A benchtop sputter coater needs an indoor cover for its top and sides, 360 mm wide, 300 deep and 170 high, 200 a year, bearing some 6 kg of chamber. From the middle of the lower edge (x to user, y right, z up), M4 tray nuts lie at x ±138.5, z 7 on both sides, a front frame takes the first 2.5, and the chamber plate sits at x 37, y -59 on four M5 screws, 130 circle, 45°. From that axis a 52 manifold flange (0, 0), 14 argon fitting (30, -40), earth stud (-60, -31), M5 screws (-75, 0; -48, 0) and M16 post (-125, 0) pass the roof; the left side takes a 31 grommet at x 37, z 102.5 and, at z 44, valve 16, fuse holder 12, gland 18.6 and socket 20 at x 37, -18, -58, -99, the socket with three M2.5 screws on a 27 circle, one at the top; right-hand trimmers need access at x 41 and 48, z 20.4.

The openings lie in three faces and have to agree with each other, so I cut top and sides from one blank of 1.5 mm DC01 and bend it twice. Laser and brake need no tooling, which suits 200 a year.

The sheet is 297.5 mm long and leaves the front 2.5 mm to the frame. Its bends have an outside radius of 2.5 mm.

A 54 mm hole lets the 52 mm manifold flange pass through the roof and meet the chamber plate itself, so no vacuum joint depends on thin sheet. In the same way, 16 mm clears the argon fitting and 12 mm the earth stud. The post gets 16.5 mm. The valve, fuse holder, gland and socket holes are 0.2 mm over size, so these fittings place themselves. Two 4 mm holes on the right admit a screwdriver to the trimmers with the cabinet shut.

Powder coating follows after welding, so that it also covers the seams. The seats of the socket's 34 mm flange and the valve's 20 mm flange are masked, since both metal bodies get their earth from the cover there.

CAD program (build123d, mm):

```python
"""Cover. Top and sides in one sheet, welded round a front frame, a rear frame and the seat of the control panel."""

from math import cos, radians, sin
from build123d import *

WIDTH, DEPTH, HEIGHT = 360, 300, 170
FOOT_H = 12
SHEET, BEND_R = 1.5, 1.5  # steel sheet, and the inside radius of a fold unless told; this cover's is CORNER_R - SHEET
CORNER_R = 2.5
FRAME_LIP = 2.5
SETTING_PLAY = 0.5
SIDE_SCREW_X, SIDE_SCREW_Z = 138.5, 19
CHAMBER_AT = (37, -59)
BASE_CIRCLE = 130
INLET_AT = (30, -40)
INLET_HOLE = 16
POST_AT = (-88, CHAMBER_AT[1])
POST_THREAD = 16
STAY_SCREWS = (50, 77)
POST_HOLE = POST_THREAD + SETTING_PLAY
ARM_SCREWS = (50, 61)
ROW_Z = 56
PUMP_AT, GAS_AT, FUSE_AT, GLAND_AT, OUTLET_AT = (CHAMBER_AT[0], 114.5), (CHAMBER_AT[0], ROW_Z), (-18, ROW_Z), (-58, ROW_Z), (-99, ROW_Z)
GROMMET_HOLE = 31
VALVE_THREAD = 16
FUSE_THREAD = 12
GLAND_THREAD = 18.6
OUTLET_D = 20
OUTLET_CIRCLE = 27
MANIFOLD_FLANGE_D = 52
BOARD_T = 1.6
CONTROL_AT = (35, 115)
CONTROL_POST_H = 10
TRIMMER_X, TRIMMER_H, TRIMMER_HOLE = (6, 13), 8.8, 4  # screws of the gauge's trimmers, from the middle of the control board
BASE_EARTH_AT = (-60, -31)
BASE_EARTH_HOLE = 12
CLEAR = {2.5: 2.9, 3: 3.4, 4: 4.5, 5: 5.5}
CUT = Mode.SUBTRACT


def folded(plane, *corners, thick=SHEET, radius=BEND_R):
    """The section of a sheet whose outside runs anticlockwise through square corners."""
    outer = [Vector(*c) for c in corners]
    inward = [Vector(0, 0), *[(b - a).normalized().rotate(Axis.Z, 90) * thick for a, b in zip(outer, outer[1:])], Vector(0, 0)]
    inner = [p + before + after for p, before, after in zip(outer, inward, inward[1:])]
    with BuildSketch(plane) as section:
        Polygon(*outer, *inner[::-1], align=None)
        for side, r in ((outer, radius + thick), (inner, radius)):
            fillet([section.vertices().sort_by_distance(corner)[0] for corner in side[1:-1]], r)
    return section.sketch


def circle(d, count, start=0):
    return [(d / 2 * cos(radians(start + 360 * k / count)), d / 2 * sin(radians(start + 360 * k / count))) for k in range(count)]


BASE_HOLES = circle(BASE_CIRCLE, 4, 45)
OUTLET_HOLES = circle(OUTLET_CIRCLE, 3, 90)
ARM_HOLES, STAY_HOLES = ([(POST_AT[0] + x - CHAMBER_AT[0], 0) for x in screws] for screws in (ARM_SCREWS, STAY_SCREWS))
TRIMMER_HOLES = [(CONTROL_AT[0] + x, CONTROL_POST_H + BOARD_T + TRIMMER_H) for x in TRIMMER_X]

side = WIDTH / 2
with BuildPart() as cover:
    extrude(folded(Plane.YZ.offset(-DEPTH / 2), (side, 0), (side, HEIGHT), (-side, HEIGHT), (-side, 0), radius=CORNER_R - SHEET), amount=DEPTH - FRAME_LIP, dir=(1, 0, 0))
    with BuildSketch(Plane.XY.offset(HEIGHT)):  # manifold, screws of the chamber plate and of the stay that braces the post, earth stud, argon inlet and post
        with Locations(CHAMBER_AT):
            Circle(MANIFOLD_FLANGE_D / 2 + 1)
            with Locations(*BASE_HOLES, *STAY_HOLES):
                Circle(CLEAR[5] / 2)
            with Locations(BASE_EARTH_AT):
                Circle(BASE_EARTH_HOLE / 2)
            with Locations(INLET_AT):
                Circle(INLET_HOLE / 2)
        with Locations(POST_AT):
            Circle(POST_HOLE / 2)
    extrude(amount=-SHEET, mode=CUT)
    with BuildSketch(Plane.XZ.offset(side)):
        for (x, height), d in ((PUMP_AT, GROMMET_HOLE), (GAS_AT, VALVE_THREAD + 0.2), (FUSE_AT, FUSE_THREAD + 0.2), (GLAND_AT, GLAND_THREAD + 0.2), (OUTLET_AT, OUTLET_D + 0.2)):
            with Locations((x, height - FOOT_H)):
                Circle(d / 2)
        with Locations((OUTLET_AT[0], OUTLET_AT[1] - FOOT_H)), Locations(*OUTLET_HOLES):
            Circle(CLEAR[2.5] / 2)
    extrude(amount=-SHEET, mode=CUT)
    with BuildSketch(Plane.XZ.offset(-side)), Locations(*TRIMMER_HOLES):  # the gauge is trimmed with the cabinet shut
        Circle(TRIMMER_HOLE / 2)
    extrude(amount=SHEET, mode=CUT)
    with BuildSketch(Plane.XZ), Locations((0, SIDE_SCREW_Z - FOOT_H)), GridLocations(2 * SIDE_SCREW_X, 0, 2, 1):
        Circle(CLEAR[4] / 2)
    extrude(amount=side, both=True, mode=CUT)

result = cover.part
```
